- Fixed to the end of a 3 mm steel catch pin, it takes a servo's push and a return spring's push, and limits the pin's travel to 5 mm.
- Datum: the pin's axis, at the face of the after rib (x = 0). A second rib faces it at x 26. A web runs alongside, 8.4 mm from the axis.
- The pin comes through the after rib and ends at x 13 when at rest.
- The servo's arm is 4 mm wide with a round end, and swings in a plane through the axis. At rest it fills x 2.8 to 6.8 and comes within 2.8 mm of the axis. It pushes forward, and its contact moves out to 6.2 mm from the axis.
- The spring is 8 mm outside, of 0.5 mm wire, and seats on the forward rib. It needs a 13 mm space at rest and gives 2.4 to 3.2 N.
- A stalled servo pushes with 40 N.
- Dry, inside a boat's cabin; 4,000 a year.

Every job here is a face or diameter on one axis, so the collar is turned from 6061 aluminium bar, then cross-drilled and tapped.

- *Neck:* 5 mm across and 7 mm long. It passes beside the servo's arm with 0.3 mm to spare and puts the pushed face 0.2 mm ahead of the arm. Its end rests on the after rib and is the outward stop.
- *Flange:* 14 mm across, because the arm's contact moves out to 6.2 mm and must stay on the face. It still clears the web by 1.4 mm. Its 6 mm length holds an M3 set screw with 1.5 mm of metal each side.
- *Spigot:* 6.6 mm across inside the spring's 7 mm bore, and 8 mm long. It ends at x 21, so it meets the forward rib after exactly 5 mm.

The 3.1 mm bore is blind, 13 mm deep. The pin bottoms in it, which sets how far the tip stands out without measuring. When the pin is pushed back, the push goes into the bore's floor and not the set screw.

The model, in build123d:

```python
"""Catch collar, built along Z from the neck's end: z here is the brief's x. The pin bottoms in it. The servo's horn pushes its face, the spring its back, and its two ends are the pin's stops."""

from build123d import *

COLLAR_NECK_D, COLLAR_NECK_L, COLLAR_D, COLLAR_L, COLLAR_SPIGOT_D, COLLAR_SPIGOT_L, COLLAR_BORE_D = 5, 7, 14, 6, 6.6, 8, 3.1
BASE = (Align.CENTER, Align.CENTER, Align.MIN)
COLLAR_BORE_L = COLLAR_NECK_L + COLLAR_L

with BuildPart() as collar:
    Cylinder(COLLAR_NECK_D / 2, COLLAR_NECK_L, align=BASE)
    with Locations((0, 0, COLLAR_NECK_L)):
        Cylinder(COLLAR_D / 2, COLLAR_L, align=BASE)
        Cylinder(COLLAR_SPIGOT_D / 2, COLLAR_L + COLLAR_SPIGOT_L, align=BASE)
    Cylinder(COLLAR_BORE_D / 2, COLLAR_BORE_L, align=BASE, mode=Mode.SUBTRACT)
    chamfer([*collar.edges().group_by(Axis.Z)[0], collar.edges().sort_by(Axis.Z)[-1]], 0.3)
    with Locations(Plane((0, 0, COLLAR_NECK_L + COLLAR_L / 2), z_dir=(0, -1, 0))):
        Cylinder(1.5, COLLAR_D, align=BASE, mode=Mode.SUBTRACT)

result = collar.part
```
